Liquid that runs down the 100 mm heater well of a laboratory fermenter must not reach the 0.65 kg power supply behind it, so one part, 200 a year, has to carry the supply clear of the wet floor and screen it from the well. From the well's axis and the floor's top, the supply (130 wide, 86 deep, 43 mm high) is centred 98 mm back and 10.5 mm left, with M3 threads 5.5 mm deep at 115.6 x 64.8 mm, reached by 16 mm screws through the 1.5 mm floor and 8 mm spacers. The heater's reflector extends 49 mm back and the deck's underside is 84 mm up; two heater leads cross 27 mm right and 59.5 mm up in a grommet for a 16 mm hole, and a panel lead passes about 70 mm left.

Carrying and screening can be done by one L-shaped sheet, held by the supply's own screws. I use 1.5 mm DC01 steel, laser-cut, bent once and zinc-coated because the floor gets wet.

The flat leg lies on the spacers and lifts the supply 9.5 mm off the floor. Its thickness counts in the screw length: 16 - 1.5 - 8 - 1.5 leaves 5 mm in threads 5.5 mm deep, so the screws do not bottom.

Only 6 mm separates reflector and supply. The upright leg stands 51 mm behind the axis, about 2 mm from the reflector and 2.5 mm from the supply. The bend ends 1 mm before the supply, which therefore lies flat.

The screen rises to 81.5 mm, 2.5 mm below the deck and 29 mm above the supply. It runs from 50 mm left to 62.5 mm right and so spans the well. Left of that it is cut away for the panel lead; the heater leads have their 16 mm hole.

The part in build123d (millimetres):

```python
"""Splash guard. The well's axis is z, +y is back; z = 0 is the bench, 16.5 mm below the floor's top."""

from itertools import pairwise
from math import copysign
from build123d import *

SHEET, BEND_R, BENCH_GAP = 1.5, 3, 15  # BEND_R is the outside radius
FLOOR_Z = BENCH_GAP + SHEET
SUPPLY, SUPPLY_AT, SUPPLY_HOLES = (130, 86, 43), (-10.5, 98), (115.6, 64.8)  # a cased 3 x 5 inch unit
SPACER, GUARD_Y, GUARD_Z, GUARD_LEFT, GUARD_HOLE = 8, 51, 98, -50, (27, 76)
SUPPLY_Z = FLOOR_Z + SPACER + SHEET
GROMMET_D = 16
Y = Vector(0, 1, 0)
Z = Vector(0, 0, 1)
CUT = Mode.SUBTRACT


def aim(point, way):
    return Location(Plane(point, z_dir=way))


def outline(points, plane=Plane.XY):
    """A sketch through (u, v) points; a third number rounds that corner."""
    with BuildSketch(plane, mode=Mode.PRIVATE) as sketch:
        Polygon(*[p[:2] for p in points], align=None)
        for u, v, radius in (p for p in points if len(p) == 3):
            fillet(sketch.vertices().sort_by_distance((u, v))[0], radius)
    return sketch.sketch


def inset(points, wall):
    """The line that runs one wall to the left of a line of points."""
    ways = [(Vector(b[:2]) - Vector(a[:2])).normalized() for a, b in pairwise(points)]
    line = []
    for p, a, b in zip(points, ways[:1] + ways, ways + ways[-1:]):
        q = Vector(p[:2]) + Z.cross(a + b) * (wall / (1 + a.dot(b)))
        line.append((q.X, q.Y, *[r - copysign(wall, a.cross(b).Z) for r in p[2:]]))
    return line


def fold(points, plane, width):
    extrude(outline(points + inset(points, SHEET)[::-1], plane), width / 2, both=True)


def rod(d, start, end, mode=Mode.ADD):
    with Locations((0, 0, (start + end) / 2)):
        Cylinder(d / 2, abs(end - start), mode=mode)


def block(x, y, start, end, mode=Mode.ADD):
    with Locations((0, 0, (start + end) / 2)):
        Box(x, y, abs(end - start), mode=mode)


def holes(places, d, depth, sink=0):
    """Holes that enter against each place's z axis."""
    with Locations(*places):
        rod(d, 0.5, -depth, CUT)
        if sink:
            Cone(0, sink / 2, sink / 2, align=(Align.CENTER, Align.CENTER, Align.MAX), mode=CUT)


def flat(points, z=0):
    return [Pos(x, y, z) for x, y in points]


def corners(size, centre=(0, 0)):
    return [(centre[0] + i * size[0] / 2, centre[1] + j * size[1] / 2) for i in (-1, 1) for j in (-1, 1)]


GUARD_GROMMET = aim((GUARD_HOLE[0], GUARD_Y, GUARD_HOLE[1]), -Y)

low = SUPPLY_Z - SHEET
with BuildPart() as guard:
    fold([(GUARD_Y, GUARD_Z), (GUARD_Y, low, BEND_R), (SUPPLY_AT[1] + SUPPLY[1] / 2, low)], Plane.YZ.offset(SUPPLY_AT[0]), SUPPLY[0] + 16)
    with Locations((GUARD_LEFT - 25, GUARD_Y)):  # way for the leads
        block(50, 10, low, GUARD_Z, CUT)
    holes(flat(corners(SUPPLY_HOLES, SUPPLY_AT), SUPPLY_Z), 3.4, SHEET)
    holes([GUARD_GROMMET], GROMMET_D, SHEET)

result = guard.part
```
